When the trigger of a spray gun is pulled, a cross pin pushes this part, and it draws the paint needle 3.5 mm back against a spring. From its front face, which rests 1.3 mm behind the pin, the needle is 3 mm thick at first, 3.20 mm from 13.5 to 19.5 mm, and then steps up to a 3.8 mm shoulder; a fixed guide with a 7.0 mm bore begins at 13.2 mm and ends at 21.2 mm. The spring, 4.2 mm inside and 6 mm outside, pushes forward at 19.5 mm with 20 to 27 N, all of which must reach the needle, and a violent pull puts 270 N on the front face, through a pin with a 4.4 mm hole for the needle; 8,000 a year.

The job is a plain sleeve that slides in the guide, so I turn it from 8 mm free-cutting brass and chrome it.

It is 19.5 mm long. That reaches from the pin into the guide with about 6 mm of overlap at rest, and more when pulled. The outside is 6.95 mm, for 0.05 mm of play in the guide. Both ends are chamfered.

One 3.18 mm bore runs right through. It clears the 3 mm needle and is 0.02 mm tight on the 3.20 mm seat, where 60 mm² of contact has to pass on only 27 N from the spring. Pulling back, the rear face bears on the needle's shoulder, which also sets the position when the two are pressed together. Under the 270 N pull the pin touches only about 1 mm of face on each side of its hole, so the brass will dent slightly there.

The part in CadQuery (millimetres):

```python
"""Needle collar."""

import cadquery as cq

PLAY = 0.05
COLLAR_D = 7
COLLAR_L = 19.5
COLLAR_BORE_D = 3.18

d = COLLAR_D - PLAY
collar = (
    cq.Workplane("XZ")
    .polyline([
        (0, 0),
        (d / 2 - 0.3, 0),
        (d / 2, 0.3),
        (d / 2, COLLAR_L - 0.5),
        (d / 2 - 0.3, COLLAR_L),
        (0, COLLAR_L),
    ])
    .close()
    .revolve(360, (0, 0), (0, 1))
    .faces(">Z")
    .workplane(origin=(0, 0, COLLAR_L))
    .hole(COLLAR_BORE_D)
)

result = collar
```
